- Carries one leg of a walking robot and swings it 35° each way about a vertical axis.
- Datum: swing axis, with z = 0 on top of the body's upper deck and x pointing out along the leg; mm.
- Above: a servo horn, top face at z = 15, with a 4 mm centring recess for the 3.9 mm shoulder of its screw. Its arm points inboard and takes 1.6 mm screws 7 and 13 from the axis. Stall torque 0.18 N m.
- Below: a pivot bush, face at z = -21.7, with a 3.9 mm screw shoulder. Allow 0.6 end play.
- Between them: the body's arm, z = 0 to -19.8, ending 13 outboard of the axis.
- Outboard: the leg's yoke, with its flat back at x = 17.5. From its centre at z = -0.5 it has M3 holes at (±9.5, 9.5) and (±12, -9.5), 2 mm pin holes at (±13.5, 0), two upright 3.6 x 1.4 mm tie slots at (±2.2, 4.5) and a 12 mm lead passage 7 below, lined with a rubber grommet. The leads must be held just above that passage.
- The foot's load tilts the bracket with 0.23 N m.
- 600 a year, the same part on left and right.

A U round the end of the body's arm reaches both bearings with one piece. I laser it from 1 mm 5052-H32 and fold it twice. The leaves stand 37.3 mm apart inside: from the horn's face at z = 15 down to 0.6 mm below the bush.

The tilting moment becomes a pair of side forces, 0.23 N m / 38 mm = 6 N on each leaf. Both 4 mm bores are reamed in line after folding, since the folds alone would not align them.

The web's inner face is 16.5 mm from the axis. The arm's end is round about that axis, so 3.5 mm stays clear through the whole swing. Only the upper leaf has the row of 1.7 mm horn holes. The web repeats the yoke's holes, and two slots above the lead passage take a cable tie. The leaves are 35 mm wide and taper to rounded points.

The part in CadQuery (millimetres):

```python
"""Hip bracket."""

import math
import cadquery as cq

T = 0.8  # lower plate of the body's arm
FORK_T = 1.0  # this bracket and the yoke
PLATE_T = 1.0  # upper plate
BEND_R = 1.0
FORK_FOLD = BEND_R + FORK_T
M3_CLEAR = 3.4
CENTRE_HOLE = 4.0  # reamed in line; takes the shoulder of the horn screw above and of the pivot screw below
CASE_UP = 6.8
BOSS_H = 4.0
SPLINE_H = 3.0
SPLINE_TOP = CASE_UP + BOSS_H + SPLINE_H
HORN_TOP = SPLINE_TOP + 1.2
ARM_ROW = (4.0, 7.0, 10.0, 13.0)  # the row of holes over a horn
ARM_CLEAR = 1.7
TIE_T = 1.0
TIE_SPAN = 3.4
TIE_SLOT = (3.6, 1.4)
HIP_TIE_Z = 4.5
POST_L = 18.0
LOWER_TOP = -PLATE_T - POST_L
LOWER_BOTTOM = LOWER_TOP - T
FORK_GAP = 2.5  # between a fork and the link inside it
HIP_W, HIP_BACK, HIP_POINT = 35.0, 17.5, 25.0
HIP_TOP = HORN_TOP + FORK_T
HIP_BOTTOM = LOWER_BOTTOM - FORK_GAP - FORK_T
POINT_R = 5.0
YOKE_H = 33.0
LIFT_Z = HIP_TOP - YOKE_H / 2
HIP_SCREW_Z, HIP_SCREW_Y = 9.5, 9.5
HIP_LOW_SCREW_Y = 12.0  # the lower pair stands clear of the grommet
HIP_SCREWS = [(s * y, z) for y, z in ((HIP_SCREW_Y, HIP_SCREW_Z), (HIP_LOW_SCREW_Y, -HIP_SCREW_Z)) for s in (1, -1)]
HIP_PIN_D = 2.0
HIP_PINS = ((13.5, 0.0), (-13.5, 0.0))
LEAD_HOLE, LEAD_HOLE_DROP = 12.0, 7.0  # through both webs


def leaf(root, point, width, t):
    """A pointed leaf along x: two arcs from its root to the point."""
    length = root - point
    half_angle = math.atan2(width / 2, length)
    radius = (length**2 + (width / 2) ** 2) / width
    mid_x = root - radius * math.sin(half_angle)
    mid_y = width / 2 - radius * (1 - math.cos(half_angle))
    return (
        cq.Workplane("XY")
        .moveTo(root, -width / 2)
        .lineTo(root, width / 2)
        .threePointArc((mid_x, mid_y), (point, 0))
        .threePointArc((mid_x, -mid_y), (root, -width / 2))
        .close()
        .extrude(t)
        .edges("|Z")
        .edges("<X")
        .fillet(POINT_R)
    )


def web(back, bottom, top, width, t, radius=BEND_R):
    """A web with its two folds; the outer face lies on x = back."""
    fold = radius + t
    root = back - fold
    low, high = bottom + fold, top - fold  # centres of the bends
    c = math.sqrt(0.5)
    return (
        cq.Workplane("XZ")
        .moveTo(back, low)
        .lineTo(back, high)
        .threePointArc((root + fold * c, high + fold * c), (root, top))
        .lineTo(root, top - t)
        .threePointArc((root + radius * c, high + radius * c), (back - t, high))
        .lineTo(back - t, low)
        .threePointArc((root + radius * c, low - radius * c), (root, bottom + t))
        .lineTo(root, bottom)
        .threePointArc((root + fold * c, low - fold * c), (back, low))
        .close()
        .extrude(width / 2, both=True)
    )


def hip_web_holes():
    """The holes that bracket and yoke share; x is across the leg, y is up from the yoke's centre."""
    tie_y = (TIE_SPAN + TIE_T) / 2
    return (
        cq.Workplane("YZ", origin=(HIP_BACK - FORK_T, 0, LIFT_Z))
        .pushPoints(HIP_SCREWS)
        .circle(M3_CLEAR / 2)
        .pushPoints(HIP_PINS)
        .circle(HIP_PIN_D / 2)
        .pushPoints([(0, -LEAD_HOLE_DROP)])
        .circle(LEAD_HOLE / 2)
        .pushPoints([(-tie_y, HIP_TIE_Z), (tie_y, HIP_TIE_Z)])
        .slot2D(*TIE_SLOT, 90)
        .extrude(FORK_T)
    )


def hip_leaf(horn):
    holes = cq.Workplane("XY").circle(CENTRE_HOLE / 2)
    if horn:
        holes = holes.pushPoints([(-r, 0) for r in ARM_ROW]).circle(ARM_CLEAR / 2)
        # the first hole of the row runs into the centre hole
        cap = leaf(HIP_BACK - FORK_FOLD, -HIP_POINT, HIP_W, FORK_T)
        cap = cap.cut(cq.Workplane("XY").circle(CENTRE_HOLE / 2).extrude(FORK_T))
        return cap.cut(
            cq.Workplane("XY").pushPoints([(-r, 0) for r in ARM_ROW]).circle(ARM_CLEAR / 2).extrude(FORK_T)
        )
    return leaf(HIP_BACK - FORK_FOLD, -HIP_POINT, HIP_W, FORK_T).cut(holes.extrude(FORK_T))


bracket = web(HIP_BACK, HIP_BOTTOM, HIP_TOP, HIP_W, FORK_T)
for z, horn in ((HIP_TOP - FORK_T, True), (HIP_BOTTOM, False)):
    bracket = bracket.union(hip_leaf(horn).translate((0, 0, z)))
bracket = bracket.cut(hip_web_holes())

result = bracket
```
